A relay must show from above whether its armature has really moved. This part turns the armature's small stroke into a visible signal.
- Datum: midway between two cover forks, 9.8 mm either side and 1.3 mm thick. Their slots are 1.9 mm wide front to back, run up and down, and end 1.7 mm above the datum.
- The armature's carrier has two ears, 3.3 to 4.8 mm from the centre, with 1.6 mm square notches. At rest these are 6.9 mm above and 5.6 mm behind the datum. They move 0.73 mm back and 0.18 mm down when the relay switches. The carrier's body crosses behind the legs: it begins 1.3 mm above the notches' centres, is 8.3 mm high and reaches 2.9 mm in front of them. A shield on the armature closes the notches 0.8 mm behind their centres.
- A clear slit in the cover's top, 12 x 1.2 mm, is centred 4.35 mm behind. It must be empty at rest and filled when switched.
- The top's underside is 29.6 mm above. The front wall is 1 mm in front, 0.77 mm at the top.
- Blades start 7.3 mm from the centre.
- It must never jam the armature.
- 500,000 a year, up to 55 °C outside.

The armature gives 0.73 mm, and the slit needs well over 1.2 mm. So the flag is a lever. A rod in the forks is its pivot, toes in the ears drive it 6.9 mm away, and its top is 27.6 mm away. As it turns, the rod slides 0.5 mm up its slots and the 6.9 mm shrinks to 6.2 mm, 6.55 mm on average. The top bar moves about 0.73 × 27.6 / 6.55 = 3.1 mm.

The bar is 3 mm deep front to back, which leaves 1.8 mm to spare over the slit. At rest its edge stands 1 mm in front of the slit.

Toes of 1.4 mm and a rod of 1.7 mm each have 0.2 mm of play, so the flag can't pinch the armature. At the bar this adds up to about 0.1 × 4 + 0.1 × 3 = 0.7 mm each way, slightly more when switched.

Two legs, 1.5 mm wide, pass between ears and blades. They spread to let the toes snap in, which suits tough PA6. Red makes it stand out. Rod, legs and bar are one moulding, parted along the axes of rod and toes and drawn front to back without slides.

CAD program (CadQuery, mm):

```python
"""Flag, at rest. x runs up, y across and z to the front.

The brief's datum is the middle of the rod, at (ROD_X, 0, ROD_Z)."""

from math import radians, tan
import cadquery as cq

DRAFT = 0.5
HINGE_X, POLE_Z = 40.9, 5.2  # the edge of the yoke on which the armature rocks
SWING = 2.8  # degrees
ARM_T = 1.52
SHIELD_T = 1
CARRIER_Z = ARM_T + SHIELD_T
ROD_X, ROD_Z, ROD_D, ROD_L = 19.2, 14.85, 1.7, 23
LEG_Y, LEG_W, LEG_T, FLAG_FRONT = 5.1, 1.5, 1.4, 15.1
FLAG_X1, BAR_T, BAR_H = 46.8, 1.5, 3
FLAG_PLAY = 0.2  # running fit of the mouldings, at the toes and at the rod
PIVOT_X, TOE_D, TOE_Y, HEEL, HEEL_DROP = 25.9, 1.4, 4.1, 3, 0.55
REST = cq.Location((HINGE_X, 0, POLE_Z), (0, SWING, 0)) * cq.Location((-HINGE_X, 0, 0))
TOE_X, _, TOE_Z = (REST * cq.Location((PIVOT_X, 0, CARRIER_Z + (TOE_D + FLAG_PLAY) / 2))).toTuple()[0]


def plate(x0, x1, y, height, r):
    """A symmetric plate under the front plane, with rounded corners at x1."""
    return (
        cq.Workplane("XY", origin=(x0, 0, FLAG_FRONT - height))
        .box(x1 - x0, 2 * y, height, centered=(False, True, False))
        .edges("|Z").edges(">X").fillet(r)
    )


LEG_PLANE = cq.Plane(origin=(0, LEG_Y, FLAG_FRONT), xDir=(1, 0, 0), normal=(0, -1, tan(radians(2 * DRAFT))))

toe = TOE_Z - FLAG_FRONT
# With the cover off, the heel of a leg meets the shield one way and its step meets the carrier the other
leg = (
    cq.Workplane(LEG_PLANE)
    .polyline([(ROD_X, 0), (ROD_X, -LEG_T), (TOE_X - HEEL, toe - HEEL_DROP), (TOE_X + 0.7, toe - HEEL_DROP),
               (TOE_X + 0.9, -LEG_T), (FLAG_X1 - 3, -LEG_T), (FLAG_X1 - 3, 0)])
    .close()
    .extrude(-LEG_W)
)
pin = (
    cq.Workplane("XZ", origin=(0, LEG_Y + 0.5, 0))
    .moveTo(TOE_X, TOE_Z)
    .circle(TOE_D / 2)
    .extrude(LEG_Y + 0.5 - TOE_Y)
)
leg = leg.union(pin)

# Bow and top bar
bow = plate(FLAG_X1 - 4.5, FLAG_X1, LEG_Y + LEG_W, LEG_T, 0.8).cut(
    plate(FLAG_X1 - 5, FLAG_X1 - BAR_T - 0.3, LEG_Y, LEG_T, 2.5)
)
bar = plate(FLAG_X1 - BAR_T, FLAG_X1, LEG_Y + LEG_W, BAR_H, 0.8)
rod = cq.Workplane("XZ").moveTo(ROD_X, ROD_Z).circle(ROD_D / 2).extrude(ROD_L / 2, both=True)

result = leg.union(leg.mirror("XZ")).union(bow).union(bar).union(rod)
```
